Design the piece that reinforces the front upper side of a drone's wooden wingbox. Datum: midway between the two wing pivots, which lie at y = ±85 mm; x is forward.

It is glued on a flat plywood frame. The frame has a curved band round each pivot, 56 to 65 mm in radius, and a straight band across the middle from x = 13 to 20. A metal plate 25 mm wide, centred on x = 0, is laid on the same frame later and needs a front edge to sit against.

Beyond that plate the curved bands run on unsupported to two posts. These are 3 mm thick, flush with the frame's top, and begin 27.5 degrees forward of the inboard line from each pivot. Each post holds about 40 N of uplift. Ten a year.

Between the metal plate and the posts the frame's curved bands have nothing above them, so this piece adds a layer just there. It is 3 mm plywood, laser-cut, and follows the frame: two arcs from 56 to 65 mm in radius, joined by a cross band.

The arcs run on about 3 mm past the track's end, so they lie over most of each post's top.

The rear edge is one straight line at x = 12.6. That leaves 0.1 mm to the metal plate, which is then guided as it is laid in. The cross band ends at x = 20, level with the frame's.

From plate to post is about 15 mm, so 40 N makes only 0.6 N m of bending in each arc. The layer is there for stiffness more than for strength.

The part in build123d (millimetres):

```python
"""Front cap."""

import math
from build123d import *

RIGHT, LEFT = SIDES = (-1, 1)
PLY = 3
PIVOT_Y = 85
WINGBOX_PLATE = (200, 25)
RAIL_R = (56, 65)
RAIL_ENDS = (-37.5, 27.5)
FRONT_WALL = (13, 20)
THROUGH = 60


def outline(points, radius=0):
    with BuildSketch(mode=Mode.PRIVATE) as sketch:
        with BuildLine():
            FilletPolyline(*points, radius=radius, close=True) if radius else Polyline(*points, close=True)
        make_face()
    face = sketch.face()
    return face if face.normal_at().Z > 0 else -face


def span(x0, x1, y0, y1, radius=0):
    return outline([(x0, y0), (x1, y0), (x1, y1), (x0, y1)], radius)


def holes(places, d):
    with Locations(*places):
        Circle(d / 2, mode=Mode.SUBTRACT)


def on_track(radius, angle, side=LEFT):
    """About a wing pivot; the angle is 0 straight inboard and grows forward."""
    return (radius * math.sin(math.radians(angle)), side * (PIVOT_Y - radius * math.cos(math.radians(angle))))


def track(side, over=0):
    """The curved band round one wing pivot; over lengthens it by so many degrees at each end."""
    first, last = RAIL_ENDS[0] - over, RAIL_ENDS[1] + over
    with BuildSketch(mode=Mode.PRIVATE) as band:
        with BuildLine():
            for radius in RAIL_R:
                ThreePointArc(*[on_track(radius, angle, side) for angle in (first, 0, last)])
            for angle in (first, last):
                Line(*[on_track(radius, angle, side) for radius in RAIL_R])
        make_face()
    return band.face()


def between_tracks(x0, x1):
    """A band across the box that ends within the two tracks."""
    with BuildSketch(mode=Mode.PRIVATE) as band:
        add(span(x0, x1, -PIVOT_Y / 2, PIVOT_Y / 2))
        holes([(0, side * PIVOT_Y) for side in SIDES], sum(RAIL_R))
    return band.face()


x0 = FRONT_WALL[0]
x1 = FRONT_WALL[1]

over, edge = math.degrees(PLY / RAIL_R[1]), math.copysign(WINGBOX_PLATE[1] / 2 + 0.1, x0)
with BuildPart() as piece:
    with BuildSketch():
        add([track(RIGHT, over), track(LEFT, over), between_tracks(x0 * 0.5, x1)])
        add(span(edge, edge * 6, -THROUGH, THROUGH), mode=Mode.INTERSECT)
    extrude(amount=PLY)

result = piece.part
```
